This part joins four motors, a circuit board and a battery into a quadcopter and shields its 40 mm propellers from the sides; 30,000 are needed a year. From the centre, the motor axes stand at ±26.5 mm in x and y, each motor held from below by three M1.4 screws on a 6.6 mm circle, with blade tips 10 to 12 mm and the board 9.7 mm above its mounting face; the board hangs in four grommets of 2.8 mm bore and 3.6 mm squeezed height, 18.03 mm from the centre on the x and y axes, and the battery, 65 x 18 x 10.5 to 11.5 mm, slides in lengthwise from behind under a 7 x 20 x 5 mm foam pad. A bracket for the recorder and the canopy lies on the grommets, 11.9 mm above the mounting face, and is held at the same four points by 1.4 x 5 mm thread-forming screws, which reach 3.3 mm into this part. A light strip up to 1 mm thick and 23.8 mm long clips in across the rear, and a Micro-USB plug of up to 10.6 x 8.5 mm needs room to reach the board. Each motor lifts with 0.9 N, and the 23 g battery pushes forward with 23 N in a 2 m fall at 5 to 35 °C.

Crashes call for a part that bends and springs back, so it is one polypropylene moulding.

Each duct has a 0.8 mm wall and a bore radius of 20.7 mm at its foot, which leaves the blade tips 0.7 mm. The lip flares to 22.3 mm. Toward the centre the rim sinks 4 mm, to just above the board's underside.

Four spokes carry each motor seat. With 0.225 N each, taken as cantilevers, they see about 5 MPa at their narrow part. They fork before the ring and so spread the load along it.

The grommet posts are 2.8 mm pins with 1.1 mm pilot holes. The battery lies on two bands 3.5 mm wide and 0.8 mm thick, and the cross bar is a pocket that holds the foam pad. Two fins under the front ducts stop the battery; 11.5 N on each gives about 18 MPa at the root.

The leg edges lean 3 degrees, so the mould halves meet there only as they close.

CAD program (build123d, mm):

```python
"""Frame. x forward, y left, z up; z = 0 is the underside of the battery bands, and the motors' mounting face is at z = 9.4."""

from functools import cache
from math import cos, radians, sin, sqrt, tan
from build123d import *

ARM = 26.5  # motor axes from the centre, in x and y
POST_R = 25.5 / sqrt(2)  # whoop board pattern, 25.5 square, turned 45 degrees
SIDES = (0, 90, 180, 270)
BOTTOM = (Align.CENTER, Align.CENTER, Align.MIN)
DUCT_R, DUCT_WALL, DUCT_FLARE, DUCT_DRAFT = 20.7, 0.8, 0.8, 0.1
DUCT_TOP, DUCT_H, FLARE_H, LIP_H = 23.2, 6.2, 2.7, 0.7
LIP_R = DUCT_R + DUCT_WALL + DUCT_FLARE
DUCT_DIP = 4  # the ring sinks toward the flight board
RAMP, REAR_RAMP = 90, 140  # degrees of ring over which it rises again
INWARD = 225
SEAT_Z, SEAT_T, SEAT_D, SEAT_BORE = 8, 1.4, 10, 3.4
SPOKE_T, SPOKE_SAG = 1.3, 0.6
SPOKE_EDGE = [(4, 2.9), (6.3, 1.7), (9, 1.15), (13, 1.1), (16.5, 1.9), (18.7, 3.7), (19.8, 6), (20.3, 8.6)]  # radius, half width
FORK_APEX, FORK_END, FORK_HALF = 15.4, 20.2, 2.3
ROOT_SLOT_W, ROOT_SLOT_L, ROOT_SLOT_R = 0.9, 1.7, 6.3
KEEL_W, KEEL_H, KEEL_FROM, KEEL_TO = 0.9, 0.4, 7.8, 14.8  # the rib under each spoke
MOTOR_PCD = 6.6
SEAT_HOLE_D = 1.5
WEB_H, WEB_T, WEB_STEP, WEB_RIM_R = 2.9, 1.1, 0.15, 21.9
BRIDGE_Y, BRIDGE_R, CROSS_Y, CROSS_R, ARM_Y = 35.5, 16, 27.1, 6.5, 18.2
POST_D, POST_FOOT, POST_TOP, POST_ROOM_D = 5.4, 15, 17.7, 6.6
GUSSET_L, GUSSET_DRAFT = 6, 1  # arms and rib run down to the post's foot, under the grommet's room
PIN_D, PIN_TOP, PILOT_D = 2.8, 21.3, 1.1
PACK_L, PACK_W, PACK_H, PACK_X = 65, 18, 11, -2
CAGE_WALL, CAGE_PLAY, CAGE_DRAFT, BAND_T, BAND_W = 0.8, 0.35, 0.6, 0.8, 3.5
CAGE_X, BAND_X = 1.5, 6.9  # the rear band stands 1.5 forward, so that a Micro-USB plug of the full 10.6 x 8.5 passes it
LEG_DRAFT = 3  # the mould's halves shut on each other flush with the legs' edges
RAIL_T, ARCH_Z, HAUNCH_X, SHOULDER_X = 1, 8.6, 11.2, 14.6
BUMPER_H = 5
BUMPER_SQUEEZE = 1.5
BAR_T, BAR_SLOT, BAR_LIP_H, BAR_DRAFT = 1.2, 6, 2, 1  # the cross bar is a pocket, and the pad is wedged between its lips and its legs
BAR_W = BAR_SLOT + 2 * CAGE_WALL
PACK_TOP = BAND_T + PACK_H
BAR_Z = PACK_TOP + BUMPER_H - BUMPER_SQUEEZE
FIN_X, FIN_Z, FIN_T, FIN_FOOT_L, FIN_ROOT_L = PACK_X + PACK_L / 2 + 0.2, 8.6, 1.2, 2, 5.5  # the pack's front stop hangs from the two front ducts
CLIP_X, CLIP_W, CLIP_Y, CLIP_Z, CLIP_H, CLIP_SLOT, CLIP_DEPTH = -45.7, 2.8, 9.6, 16.4, 2.9, 1, 2.4


def polar(r, angle):
    return r * cos(radians(angle)), r * sin(radians(angle))


def rim_z(angle, ramp):
    """Height of a duct's top edge, at an angle from the line to the frame's centre."""
    s = min(abs(angle) / ramp, 1)
    return DUCT_TOP - DUCT_DIP * (1 - s * s * (3 - 2 * s))


def radial_plane(angle):
    return Plane(origin=(0, 0, 0), x_dir=(*polar(1, angle), 0), z_dir=(*polar(1, angle - 90), 0))


def round_duct(section, ramp):
    """section(top), carried round the front left duct's axis at the height of the rim."""
    with BuildPart() as body:
        for angle in range(-RAMP, ramp + 1, 10):
            with BuildSketch(radial_plane(INWARD + angle)):
                add(section(rim_z(angle, RAMP if angle < 0 else ramp)))
        loft()
        with BuildSketch(radial_plane(INWARD + ramp)):
            add(section(DUCT_TOP))
        revolve(axis=Axis.Z, revolution_arc=360 - RAMP - ramp)
    return body.part


def ring_section(top):
    inner, outer, foot = DUCT_R + DUCT_DRAFT, DUCT_R + DUCT_DRAFT + DUCT_WALL, top - DUCT_H
    with BuildSketch(mode=Mode.PRIVATE) as section:
        with BuildLine():
            wall = Polyline((outer, top - FLARE_H - LIP_H), (DUCT_R + DUCT_WALL, foot), (DUCT_R, foot), (inner, top - FLARE_H))
            bell = TangentArc(wall @ 1, (LIP_R - DUCT_WALL, top), tangent=wall % 1)
            lip = Polyline(bell @ 1, (LIP_R, top), (LIP_R, top - LIP_H))
            TangentArc(wall @ 0, lip @ 1, tangent=-(wall % 0))
        make_face()
    return section.sketch


def spoke_line(top, lift):
    """Three points of a spoke's underside, raised by lift: from the seat to the middle of the ring's wall."""
    start, end = Vector(SEAT_D / 2 - 0.6, SEAT_Z + lift), Vector(DUCT_R + DUCT_WALL / 2, top - DUCT_H + 0.4 + lift)
    return start, (start + end) / 2 - Vector(0, SPOKE_SAG), end


def spoke_section(top):
    under, over = spoke_line(top, 0.05), spoke_line(top, SPOKE_T)
    with BuildSketch(mode=Mode.PRIVATE) as section:
        with BuildLine():
            ThreePointArc(*under)
            ThreePointArc(*over)
            Line(under[0], over[0])
            Line(under[2], over[2])
        make_face()
    return section.sketch


def bowl_section(top):
    """All above the middle of the spokes and inside the middle of the ring's wall."""
    floor, wall = spoke_line(top, SPOKE_T / 2), DUCT_R + DUCT_DRAFT + DUCT_WALL / 2
    floor = (*floor[:2], floor[2] + Vector(0.1, 0))
    with BuildSketch(mode=Mode.PRIVATE) as section:
        with BuildLine():
            ThreePointArc(*floor)
            Polyline(floor[2], (wall + 0.05, top - FLARE_H + 0.5), (LIP_R - DUCT_WALL / 3, top + 1), (floor[0].X, top + 1), floor[0])
        make_face()
    return section.sketch


@cache
def duct_bowl(ramp):
    return round_duct(bowl_section, ramp)


def at_ducts(front, rear):
    """A front left and a rear left shape about the duct's axis, at all four ducts."""
    left = [front.moved(Location((ARM, ARM))), rear.moved(Location((ARM, ARM))).mirror(Plane.YZ)]
    return left + [shape.mirror(Plane.XZ) for shape in left]


@cache
def duct(ramp):
    dish, ring = round_duct(spoke_section, ramp), round_duct(ring_section, ramp)
    with BuildSketch(mode=Mode.PRIVATE) as spoke:
        with BuildLine():
            left = Spline(*SPOKE_EDGE)
            right = Spline(*[(r, -w) for r, w in SPOKE_EDGE])
            Polyline(left @ 1, (LIP_R, SPOKE_EDGE[-1][1]), (LIP_R, -SPOKE_EDGE[-1][1]), right @ 1)
            Line(left @ 0, right @ 0)
        make_face()
        with BuildSketch(mode=Mode.SUBTRACT) as fork:
            Polygon((FORK_APEX, 0), (FORK_END, -FORK_HALF), (FORK_END, FORK_HALF), align=None)
            fillet(fork.vertices().group_by(Axis.X)[-1], 0.7)
            fillet(fork.vertices().sort_by(Axis.X)[0], 0.3)
    with BuildPart(mode=Mode.PRIVATE) as keels:
        add(dish.moved(Pos(0, 0, -KEEL_H)))
        with BuildSketch():
            with PolarLocations((KEEL_FROM + KEEL_TO) / 2, 4):
                SlotOverall(KEEL_TO - KEEL_FROM, KEEL_W)
        extrude(amount=DUCT_TOP, mode=Mode.INTERSECT)
    with BuildPart(mode=Mode.PRIVATE) as body:
        add(dish)
        with BuildSketch():
            with PolarLocations(0, 4):
                add(spoke.sketch)
        extrude(amount=DUCT_TOP, mode=Mode.INTERSECT)
        add([ring, keels.part])
        with Locations((0, 0, SEAT_Z)):
            Cylinder(SEAT_D / 2, SEAT_T, align=BOTTOM)
        with BuildSketch():
            Circle(SEAT_BORE / 2)
            with PolarLocations(MOTOR_PCD / 2, 3, INWARD - 180):
                Circle(SEAT_HOLE_D / 2)
            with PolarLocations(MOTOR_PCD / 4, 3, INWARD):
                SlotCenterToCenter(MOTOR_PCD / 2 - 0.4, SEAT_HOLE_D)
            with PolarLocations(ROOT_SLOT_R, 4):
                SlotOverall(ROOT_SLOT_L, ROOT_SLOT_W)
        extrude(amount=DUCT_TOP, mode=Mode.SUBTRACT)
    return body.part


def rim_line(ramp, drop):
    """The rim's height along the gap between two ducts: distance from the centre, and z."""
    return [(ARM + LIP_R * sin(radians(angle - 45)), rim_z(angle, ramp) - drop) for angle in range(0, 91, 10)]


@cache
def web(ramp):
    """Bridge, cross web, rib and arms in the gap on the +y side."""
    half = ARM - DUCT_R + 5
    with BuildSketch(mode=Mode.PRIVATE) as windows:
        with Locations((0, (ARM_Y + BRIDGE_Y) / 2)):
            Rectangle(2 * half, BRIDGE_Y - ARM_Y + 14)
        with Locations((ARM, ARM), (-ARM, ARM)):
            Circle(WEB_RIM_R, mode=Mode.SUBTRACT)
        for y, r in ((BRIDGE_Y, BRIDGE_R), (CROSS_Y, CROSS_R)):
            with BuildSketch(mode=Mode.SUBTRACT):
                with Locations((0, y + r)):
                    Circle(r + WEB_T)
                    Circle(r, mode=Mode.SUBTRACT)
                with Locations((0, y - WEB_T)):
                    Rectangle(2 * half, 2 * CROSS_R, mode=Mode.INTERSECT)
        with Locations((0, (POST_R + CROSS_Y) / 2 - 0.5)):
            Rectangle(WEB_T, CROSS_Y - POST_R, mode=Mode.SUBTRACT)
        with Locations((0, ARM_Y + WEB_T / 2)):
            Rectangle(2 * half, WEB_T, mode=Mode.SUBTRACT)
        with Locations((0, POST_R)):
            Circle(POST_D / 2, mode=Mode.SUBTRACT)
        corners = [v for v in windows.vertices() if ARM_Y - 1 < v.Y < BRIDGE_Y + 4 and abs(v.X) > 0.1 and not CROSS_Y < v.Y < BRIDGE_Y - 2]
        fillet(corners, 0.7)
    with BuildPart(mode=Mode.PRIVATE) as gussets:
        with BuildSketch(Plane.XY.offset(POST_TOP + 1)):
            with Locations((0, ARM_Y + WEB_T / 2)):
                Rectangle(2 * half, WEB_T - 0.02)
            with Locations((0, ARM_Y + GUSSET_L / 2 + 0.3)):
                Rectangle(WEB_T - 0.02, GUSSET_L)
        extrude(amount=POST_FOOT + 0.1 - POST_TOP - 1, taper=GUSSET_DRAFT)
        with BuildSketch(Plane.YZ):
            knee, tip = POST_R + POST_ROOM_D / 2, ARM_Y + GUSSET_L + 0.4
            Polygon((knee, POST_FOOT), (tip, POST_FOOT), (tip, POST_TOP + 1), align=None)
        extrude(amount=WEB_T, both=True, mode=Mode.SUBTRACT)
        with Locations((ARM, ARM), (-ARM, ARM)):
            Cylinder(DUCT_R + 0.1, DUCT_TOP, align=BOTTOM, mode=Mode.SUBTRACT)
    with BuildPart(mode=Mode.PRIVATE) as plate:
        with BuildSketch(Plane.YZ):
            with BuildLine():
                top, under = Spline(*rim_line(ramp, WEB_STEP)), Spline(*rim_line(ramp, WEB_STEP + WEB_H))
                Line(top @ 0, under @ 0)
                Line(top @ 1, under @ 1)
            make_face()
        extrude(amount=half, both=True)
        with BuildSketch():
            with Locations((0, (POST_R + BRIDGE_Y) / 2)):
                Rectangle(2 * half - 1, BRIDGE_Y - POST_R + 8)
            with Locations((ARM, ARM), (-ARM, ARM)):
                Circle(DUCT_R, mode=Mode.SUBTRACT)
            add(windows.sketch, mode=Mode.SUBTRACT)
        extrude(amount=DUCT_TOP, mode=Mode.INTERSECT)
        add(gussets.part)
        with Locations((0, POST_R, POST_TOP)):
            Cone(POST_ROOM_D / 2 - 0.2, POST_ROOM_D / 2, DUCT_H / 2 + 1, align=BOTTOM, mode=Mode.SUBTRACT)
            with Locations((0, 0, POST_FOOT - POST_TOP)):
                Cone(POST_D / 2 - 0.9, POST_D / 2 - 0.3, POST_TOP - POST_FOOT - 0.3, align=BOTTOM)
    return plate.part


def cage_side():
    """The cage seen from the side: two legs, an arch and the haunches that rise to the ducts."""
    rail, top, flare = PACK_TOP + RAIL_T, DUCT_TOP - DUCT_DIP - WEB_STEP, ARCH_Z * tan(radians(LEG_DRAFT))
    with BuildSketch(mode=Mode.PRIVATE) as side:
        for way in (1, -1):
            band = BAND_X + way * CAGE_X
            leg = band + BAND_W
            with BuildLine(Plane(origin=(0, 0, 0), x_dir=(way, 0, 0), z_dir=(0, 0, way))):
                FilletPolyline((0, ARCH_Z), (band - flare, ARCH_Z), (band, 0), radius=2.5)
                Polyline((band, 0), (leg, 0), (leg + flare, ARCH_Z), (SHOULDER_X - 1.4, rail + 0.6), (SHOULDER_X, rail + 1.2), (SHOULDER_X, top), (HAUNCH_X, top))
                FilletPolyline((HAUNCH_X, top), (HAUNCH_X - 1.5, rail), (0, rail), radius=1.5)
                Line((0, rail), (0, ARCH_Z))
            make_face()
    return side.sketch


def cage_half_width(z):
    return PACK_W / 2 + CAGE_PLAY + (z - BAND_T) * sin(radians(CAGE_DRAFT))


@cache
def make_frame():
    ducts = at_ducts(duct(RAMP), duct(REAR_RAMP))
    bowls = at_ducts(duct_bowl(RAMP), duct_bowl(REAR_RAMP))
    webs = [web(REAR_RAMP if angle == 90 else RAMP).rotate(Axis.Z, angle) for angle in SIDES]
    side = cage_side()
    with BuildPart() as frame:
        # battery cage
        with BuildSketch(Plane.YZ) as hoop:
            for grow, floor, mode in ((CAGE_WALL, 0, Mode.ADD), (0, BAND_T, Mode.SUBTRACT)):
                low, high = cage_half_width(floor) + grow, cage_half_width(DUCT_TOP) + grow
                with BuildSketch(mode=mode) as outline:
                    Polygon((-low, floor), (low, floor), (high, DUCT_TOP), (-high, DUCT_TOP), align=None)
                    fillet(outline.vertices().group_by(Axis.Y)[0], 0.8 + grow)
        extrude(amount=ARM, both=True)
        with BuildSketch(Plane.XZ):
            add(side)
        extrude(amount=ARM, both=True, mode=Mode.INTERSECT)
        # cross bar
        rail = PACK_TOP + RAIL_T
        with BuildSketch(Plane.XY.offset(rail)):
            Rectangle(BAR_W, 2 * (cage_half_width(PACK_TOP) + CAGE_WALL))
        extrude(amount=BAR_Z + BAR_T - rail, taper=BAR_DRAFT)
        for long, top in ((BAR_W + 1, BAR_Z - BAR_LIP_H), (BAR_SLOT, BAR_Z)):
            with BuildSketch(Plane.XY.offset(rail)):
                Rectangle(long, 2 * cage_half_width(rail))
            extrude(amount=top - rail, taper=BAR_DRAFT, mode=Mode.SUBTRACT)
        # front stop
        with BuildPart():
            wall, root = DUCT_R + DUCT_WALL - 0.02, DUCT_TOP - DUCT_H + 1
            with Locations((ARM, ARM, FIN_Z), (ARM, -ARM, FIN_Z)):
                Cone(wall - 0.1, wall, root - FIN_Z, align=BOTTOM)
                Cone(wall - FIN_T + 0.1, wall - FIN_T, root - FIN_Z, align=BOTTOM, mode=Mode.SUBTRACT)
            with BuildSketch(Plane.XZ):
                Polygon((FIN_X + 0.1, FIN_Z), (FIN_X + FIN_FOOT_L, FIN_Z), (FIN_X + FIN_ROOT_L, root), (FIN_X, root), align=None)
            extrude(amount=ARM, both=True, mode=Mode.INTERSECT)
        # clips for a light strip
        with BuildPart() as clips:
            with BuildSketch(Plane.YZ.offset(CLIP_X)):
                Polygon((CLIP_Y, CLIP_Z), (CLIP_Y + 6, CLIP_Z), (CLIP_Y + 9.5, CLIP_Z + 4.4), (CLIP_Y + 9.5, CLIP_Z + 6),
                        (CLIP_Y + CLIP_DEPTH + 0.8, CLIP_Z + 5.8), (CLIP_Y + CLIP_DEPTH, CLIP_Z + CLIP_H), (CLIP_Y, CLIP_Z + CLIP_H), align=None)
            extrude(amount=CLIP_W, both=True)
            with BuildSketch(Plane.XZ), Locations((CLIP_X, CLIP_Z)):
                Trapezoid(CLIP_W + 0.2, 7, 88, rotation=180, align=(Align.CENTER, Align.MAX))
            extrude(amount=ARM, both=True, mode=Mode.INTERSECT)
            with Locations((CLIP_X, CLIP_Y, CLIP_Z + CAGE_WALL)):
                Box(CLIP_SLOT, 2 * CLIP_DEPTH - 0.2, DUCT_H, align=BOTTOM, mode=Mode.SUBTRACT)
            mirror(about=Plane.XZ)
        add(webs)
        add(bowls, mode=Mode.SUBTRACT)
        add(ducts)
        # posts for the grommets
        with Locations((0, 0, POST_TOP)), PolarLocations(POST_R, 4):
            Cone(PIN_D / 2 + 0.03, PIN_D / 2 - 0.03, PIN_TOP - POST_TOP, align=BOTTOM)
            with Locations((0, 0, -0.3)):
                Cone(PILOT_D / 2 - 0.03, PILOT_D / 2 + 0.03, PIN_TOP - POST_TOP + 0.3, align=BOTTOM, mode=Mode.SUBTRACT)
            with Locations((0, 0, POST_FOOT - POST_TOP)):
                Cone(PIN_D / 2, PIN_D / 2 - 0.4, 0.9, align=BOTTOM, mode=Mode.SUBTRACT)
    return frame.part


result = make_frame()
```
